This carriage slides 432 mm along two rails, 13.90 mm in diameter and 40 mm apart, and carries the hand lever of a tile cutter. The lever's pivot lies midway between the rails, 15 mm below their axes: a shoulder screw 8 mm in diameter with a 20 mm shoulder, through a hub 12.5 mm wide. The carriage meets the end support 27 mm behind the pivot. It must also stop the lever both ways. Going down, the lever's tail, 9.8 mm wide, comes up flat 14 mm above the pivot, 18 to 24 mm behind it, with up to 1,980 N. Going up, a flat face on the lever comes to stand upright 1.8 mm behind the pivot, from about 15 to 20 mm above it. Breaking a tile pulls the pivot up with 860 N. Oil, water and tile dust are normal; 50,000 a year.

Guiding, hinging and stopping the lever in one piece makes this an A380 die casting. Two rings on each rail, 9 mm long and 45 mm apart, give 54 mm of guided length, and their outer ends meet the support at 27 mm. The bores are reamed in line to 14 mm, for 0.10 mm of play, and run bare on the oiled rails.

Two cheeks hang between the rails. Their lugs are faced to leave 12.6 mm for the hub and to measure 19.8 mm outside, so a nut tightened on the 20 mm shoulder cannot pinch them.

A bridge joins only the rear halves of the cheeks, which leaves the front open for the lever to rise. It forms a roof 5 mm thick. Its underside, 14 mm above the pivot, stops the tail, and its front edge, 1.8 mm behind the pivot, stops the lifted lever.

The part in CadQuery (millimetres):

```python
"""Carriage. Origin midway between the four rings."""

from math import acos, atan2, cos, hypot, radians, sin, tan
import cadquery as cq

BORE = 14
RAIL_PITCH = 40
DRAFT = 1.5
BRIDGE_UP = 4
RING_D, RING_L, RING_PITCH = 20, 9, 45
PIVOT_DROP, LUG_R = 15, 7.5
FRAME_W, FRAME_GAP, NECK_L, NECK_DROP, ROOF_DROP = 22, 11, 6.5, 9, 1
SIDE_PLAY, FACING_DROP, FACING_W, SAW_D = 0.1, 28, 3, 40  # lugs faced with a disc cutter
LEVER_ANGLE = 11.5
HEAD_BACK = -17
HAUNCH_UP = 18
HUB_L = 12.5
PIVOT_BOLT_D, PIVOT_BOLT_SHOULDER = 8, 20  # DIN 923
END_PLAY = 0.2
LIFT = (-3, 36)
LUGS_W = PIVOT_BOLT_SHOULDER - END_PLAY
LUGS_GAP = HUB_L + SIDE_PLAY
HIGHEST = LEVER_ANGLE + LIFT[1]
ROOF_X = HEAD_BACK * cos(radians(HIGHEST)) + HAUNCH_UP * sin(radians(HIGHEST))
machined = True

end, depth = (RING_PITCH + NECK_L) / 2, PIVOT_DROP + LUG_R + 1
section = (
    cq.Sketch()
    .polygon([
        (-RING_L / 2, 0),
        (RING_L / 2, 0),
        (RING_L / 2, BORE / 2),
        (RING_L / 2 - 0.2, RING_D / 2),
        (0.2 - RING_L / 2, RING_D / 2),
        (-RING_L / 2, BORE / 2),
        (-RING_L / 2, 0),
    ])
    .vertices(">Y")
    .fillet(0.8)
)
ring = cq.Workplane("XY").placeSketch(section).revolve(360, (0, 0, 0), (1, 0, 0))

# Two cheeks with a neck to each ring; a bridge joins their far halves
neck = end - NECK_L
half = [
    (end, RAIL_PITCH / 2),
    (neck, RAIL_PITCH / 2),
    (neck, FRAME_W / 2),
    (-neck, FRAME_W / 2),
    (-neck, RAIL_PITCH / 2),
    (-end, RAIL_PITCH / 2),
    (-end, FRAME_GAP / 2),
    (ROOF_X, FRAME_GAP / 2),
]
outline = half + [(x, -y) for x, y in reversed(half)]
plan = cq.Sketch().polygon(outline + outline[:1]).vertices().fillet(2).reset()
carriage = cq.Workplane("XY").placeSketch(plan).extrude(depth, taper=DRAFT)
carriage = carriage.union(carriage.mirror("XY"))

# The gap between the cheeks ends square at the bridge
gap_w = FRAME_GAP + 2 * depth * tan(radians(DRAFT))
gap_end = (
    cq.Workplane("XY", origin=(ROOF_X - FRAME_GAP / 2, 0, -depth))
    .rect(gap_w, gap_w)
    .extrude(depth, taper=DRAFT)
)
carriage = carriage.cut(gap_end.union(gap_end.mirror("XY")))

# Side view: the lug's arc runs tangentially up to the necks
rise = PIVOT_DROP - NECK_DROP
tangent = atan2(rise, neck) - acos(LUG_R / hypot(neck, rise))
lug_x, lug_z = LUG_R * cos(tangent), LUG_R * sin(tangent) - PIVOT_DROP
side_view = (
    cq.Workplane("XZ", origin=(0, RAIL_PITCH, 0))
    .moveTo(-end - 1, BRIDGE_UP)
    .lineTo(-end - 1, -NECK_DROP)
    .lineTo(-neck, -NECK_DROP)
    .lineTo(-lug_x, lug_z)
    .threePointArc((0, -PIVOT_DROP - LUG_R), (lug_x, lug_z))
    .lineTo(neck, -NECK_DROP)
    .lineTo(end + 1, -NECK_DROP)
    .lineTo(end + 1, BRIDGE_UP)
    .close()
    .extrude(2 * RAIL_PITCH)
)
carriage = carriage.intersect(side_view)

# A tunnel for the head's tail leaves the bridge as a roof, which stops the lever both ways
roof_y = FRAME_GAP / 2 + ROOF_DROP * tan(radians(DRAFT))
tunnel = (
    cq.Workplane("YZ", origin=(-end, 0, 0))
    .polyline([(-gap_w / 2, -depth), (gap_w / 2, -depth), (roof_y, -ROOF_DROP), (-roof_y, -ROOF_DROP)])
    .close()
    .extrude(2 * end)
    .edges("|X and >Z")
    .fillet(1)
)
carriage = carriage.cut(tunnel)

rings = (
    cq.Workplane("XY")
    .rarray(RING_PITCH, RAIL_PITCH, 2, 2)
    .eachpoint(lambda loc: ring.val().moved(loc))
)
carriage = carriage.union(rings)

if machined:
    bores = cq.Workplane("YZ").rarray(RAIL_PITCH, 1, 2, 1).cylinder(2 * RING_PITCH, BORE / 2)
    carriage = carriage.cut(bores)
    # Pivot hole, and flat faces on both sides of each lug
    pivot = cq.Workplane("XZ", origin=(0, 0, -PIVOT_DROP)).cylinder(2 * RAIL_PITCH, PIVOT_BOLT_D / 2)
    inner_saw = cq.Workplane("XZ", origin=(0, 0, -FACING_DROP)).cylinder(LUGS_GAP, SAW_D / 2)
    outer_saws = (
        cq.Workplane("XZ", origin=(0, 0, -FACING_DROP))
        .pushPoints([(0, 0, side * (LUGS_W + FACING_W) / 2) for side in (-1, 1)])
        .cylinder(FACING_W, SAW_D / 2)
    )
    carriage = carriage.cut(pivot).cut(inner_saw).cut(outer_saws)

result = carriage
```
